This cover keeps sun, dust and downwash off the electronics on a drone's deck, 200 times a year and with little money for tools. Taking the point of the deck's top midway between the four arms as origin (mm; x across, y aft, z up), a 146 mm gas cylinder lies along y at z 84, from y −220 to 246, with a valve that reaches on to y 306 over the cover's tail, and is lifted straight up after sliding 11 aft; four arms with 31 mm collars leave at x ±126, y ±205, z 10, pointing 30° from the x axis, and the cover must come off upward past them once cylinder and antenna are off. Fans at x ±100 blow warm air outward between y ±73, from z −84.5 to −14.5, a 4 mm mast with a 50 mm antenna on top rises at x −105, y −82, and the cover is fixed by mounting blocks 56 wide, glued into it and screwed from below to the deck's nose and tail.

At 200 a year an injection mould this large doesn't pay, and hand-laid laminate costs labour on each piece. I vacuum form ASA, which stands sunlight, over one tool and trim it by mill. The sheet stretches to about twice its area, so it must start about 3 mm thick to leave the drawn 1.5 mm on average; the sides and lower corners come out thinner than the roof.

The form is drawn upward, so the sides lean in; the flats on the flanks have 1.5° of draft. It measures about 578 × 277 mm at its lower edge.

A long opening in the roof clears the cylinder's sides by 11 mm or more. The arm notches are open at the bottom, so the cover drops over arms already fitted. The front edge of the rear notches climbs from y 165 to 167, and its upper corner clears the arm's clamp, the block behind the collar, by about 1.2 mm. With the edge 3 mm farther aft only about 0.2 mm would be left, and a formed and trimmed cover varies by more than that. The lower edge lies 42 mm below the deck's top and covers only the upper 28 mm of the two front 70 mm fans; from y −30 aft it climbs toward the rear notches, and covers just 21 to 8 mm of the rear fans. Most of their air leaves underneath. Eight vents of 9 × 17 mm a side release what collects above. An 11 mm hole gives the mast 3.5 mm all round.

CAD program (CadQuery, mm):

```python
"""Shell. z = 0 is the ground, 270 below the deck's top; x and y are as in the brief."""

import math
import cadquery as cq

HEX_R = 650  # centre to each motor, and motor to motor
HEM_Z, SHELL_WALL = 228, 1.5  # lower edge
HULL_RINGS = [(-0.06, 134.5, -252.5, 326.5, 0.21), (0.12, 133.5, -251, 325, 0.21), (0.3, 131, -249, 323.5, 0.2), (0.47, 126, -245, 321.5, 0.17),
              (0.62, 118, -240, 318, 0.12), (0.75, 108, -232, 313, 0.06), (0.85, 96, -222, 305, 0.02), (0.92, 83, -209, 293, 0),
              (0.97, 65, -188, 272, 0), (0.99, 48, -148, 245, 0), (1, 31, -80, 212, 0), (1, 14, 30, 180, 0)]
HULL_ROOF = [(-260, 399), (-150, 401), (-70, 401), (20, 384), (110, 361), (200, 336), (330, 292)]  # y, z
HULL_PLAN = (-105, 3.5, 5.5)  # y of the widest place, fullness of nose and tail
CHEEK_RINGS = [(-0.12, 143.5, -135, 172, 0.03), (0.2, 142, -132, 169, 0.03), (0.45, 140, -128, 165, 0.03), (0.65, 135, -122, 159, 0.03),
               (0.8, 127, -114, 151, 0.03), (0.92, 113, -102, 139, 0.03), (1, 90, -80, 117, 0.03)]
CHEEK_ROOF = [(-140, 320), (190, 320)]
CHEEK_PLAN = (0, 4.5, 4.5)
PANEL_X, PANEL_DRAFT = 139, 1.5  # the flat round the vents; it leans in rather than under
SKIRT = 12  # the sheet is drawn this far past the hem
OPENING = [(63, -218, 34), (85, -150, 150), (89, 20, 600), (85, 204, 14), (34, 250, 20)]  # for the cylinder: x, y, corner radius
FRONT_NOTCH = [(-238, HEM_Z, 0), (-220, HEM_Z, 15), (-217, 303, 15), (-171, 303, 15), (-164, HEM_Z, 10), (-150, HEM_Z, 0)]  # y, z, corner radius
REAR_NOTCH = [(-30, HEM_Z, 0), (165, 264, 12), (167, 304, 16), (215, 304, 16), (215, HEM_Z, 10), (230, HEM_Z, 0)]  # its front edge clears the arm's clamp
VENTS, VENT_Y, VENT_Z, VENT_PITCH, VENT_W, VENT_H, VENT_R = 8, -75, 262, 20, 9, 17, 3
BORDER_Y, BORDER_Z, BORDER, BORDER_W, BORDER_DEPTH = -5, 264, (166, 32, 5), 1.5, 0.5
BOX = 200
MAST_Y = -82
MAST_HOLE = 11
MAST_FOOT = 10
MAST_AT = (-BOX / 2 - MAST_FOOT / 2, MAST_Y)
ANTENNA_Z = 435


def polar(r, angle):
    return r * math.cos(math.radians(angle)), r * math.sin(math.radians(angle))


def four(x, y):
    return [(x, y), (-x, y), (-x, -y), (x, -y)]


def both_sides(half):
    """An outline from the corners of its +x half."""
    return half + [(-x, y, r) for x, y, r in reversed(half)]


def outline(corners):
    """A sketch from corners (x, y, radius)."""
    area = sum(a[0] * b[1] - a[1] * b[0] for a, b in zip(corners, corners[1:] + corners[:1]))
    points = [c[:2] for c in (corners if area > 0 else corners[::-1])]
    shape = cq.Sketch().polygon(points + points[:1])
    for x, y, r in corners:
        if r:
            shape = shape.vertices(cq.selectors.NearestToPointSelector((x, y, 0))).fillet(r).reset()
    return shape


def curve(rows, at):
    """The value at a place on a smooth curve through rows (place, value)."""
    last = len(rows) - 1
    k = min(max(sum(r[0] <= at for r in rows) - 1, 0), last - 1)
    p, q = ((rows[min(i + 1, last)][1] - rows[max(i - 1, 0)][1]) / (rows[min(i + 1, last)][0] - rows[max(i - 1, 0)][0]) for i in (k, k + 1))
    h = rows[k + 1][0] - rows[k][0]
    t = (at - rows[k][0]) / h
    return (1 + 2 * t) * (1 - t) ** 2 * rows[k][1] + t * (1 - t) ** 2 * h * p + t * t * (3 - 2 * t) * rows[k + 1][1] + t * t * (t - 1) * h * q


def skin(rings, roof, plan, wall, count=48):
    """A smooth solid lofted through rings that follow the roof line; with wall, the room inside it."""
    widest, nose_n, tail_n = plan
    grid = []
    for step in range(3 * len(rings) - 2):
        rise, half, nose, tail, taper = (curve([(i, r[j]) for i, r in enumerate(rings)], step / 3) for j in range(5))
        mid = nose + (tail - nose) * (widest - rings[0][2]) / (rings[0][3] - rings[0][2])
        ring = []
        for k in range(count):
            along, across = polar(1, 360 * k / count)
            n = tail_n if along > 0 else nose_n
            r = (abs(across) ** n + abs(along) ** n) ** (-1 / n)
            aft = max(r * along, 0)
            y = mid + r * along * (tail - mid if along > 0 else mid - nose)
            ring.append(cq.Vector(half * r * across * (1 - taper * 3 * aft**2 / (1 + 2 * aft)), y, HEM_Z + rise * (curve(roof, y) - HEM_Z)))
        grid.append(ring)
    last = len(grid) - 1
    grid = [[p + (ring[(k + 1) % count] - ring[k - 1]).cross(grid[min(i + 1, last)][k] - grid[max(i - 1, 0)][k]).normalized() * wall
             for k, p in enumerate(ring)] for i, ring in enumerate(grid)]
    a, b = grid[-1][0], grid[-1][count // 2]
    grid[0] = [cq.Vector(p.x, p.y, HEM_Z - SKIRT - wall) for p in grid[0]]
    grid[-1] = [cq.Vector(p.x, p.y, a.z + (b.z - a.z) * (p.y - a.y) / (b.y - a.y)) for p in grid[-1]]
    return cq.Workplane(obj=cq.Solid.makeLoft([
        cq.Wire.assembleEdges([cq.Edge.makeSpline(ring, periodic=True, parameters=list(range(count + 1)))]) for ring in grid
    ]))


def hull(wall=0):
    return skin(HULL_RINGS, HULL_ROOF, HULL_PLAN, wall)


def shell_form(wall=0):
    """Hull and cheeks, with a flat on each flank."""
    foot = PANEL_X - wall
    top = foot - HEM_Z * math.tan(math.radians(PANEL_DRAFT))
    flats = (
        cq.Workplane("XZ", origin=(0, HEX_R, HEM_Z - 2 * SKIRT))
        .polyline([(-foot, 0), (foot, 0), (top, HEM_Z), (-top, HEM_Z)])
        .close()
        .extrude(2 * HEX_R)
    )
    return skin(CHEEK_RINGS, CHEEK_ROOF, CHEEK_PLAN, wall).intersect(flats).union(hull(wall))


def notch_shape(corners):
    return outline([*corners, (corners[-1][0], HEM_Z - 2 * SKIRT, 0), (corners[0][0], HEM_Z - 2 * SKIRT, 0)])


def vent_shapes():
    return (
        cq.Sketch()
        .push([(VENT_Y + k * VENT_PITCH, VENT_Z) for k in range(VENTS)])
        .rect(VENT_W, VENT_H)
        .reset()
        .vertices()
        .fillet(VENT_R)
        .reset()
    )


def border_shape(grow=0):
    """The line round the vents, or one of its two edges."""
    w, h, r = BORDER
    return outline([(BORDER_Y + y, BORDER_Z + z, r + grow) for y, z in four(w / 2 + grow, h / 2 + grow)])


def through(shape):
    """A side-view sketch drawn out past both flanks."""
    return cq.Workplane("YZ", origin=(-2 * PANEL_X, 0, 0)).placeSketch(shape).extrude(4 * PANEL_X)


border = (
    through(border_shape(BORDER_W / 2))
    .cut(through(border_shape(-BORDER_W / 2)))
    .cut(shell_form(BORDER_DEPTH))
)

shell = (
    shell_form()
    .cut(border)
    .cut(shell_form(SHELL_WALL))
    .cut(cq.Workplane("XY").placeSketch(outline(both_sides(OPENING))).extrude(2 * HEM_Z))
    .cut(through(notch_shape(FRONT_NOTCH)))
    .cut(through(notch_shape(REAR_NOTCH)))
    .cut(through(vent_shapes()))
    .cut(cq.Workplane("XY").center(*MAST_AT).circle(MAST_HOLE / 2).extrude(ANTENNA_Z))
    .cut(cq.Workplane("XY").box(2 * HEX_R, 2 * HEX_R, HEM_Z, centered=(True, True, False)))
)

result = shell
```
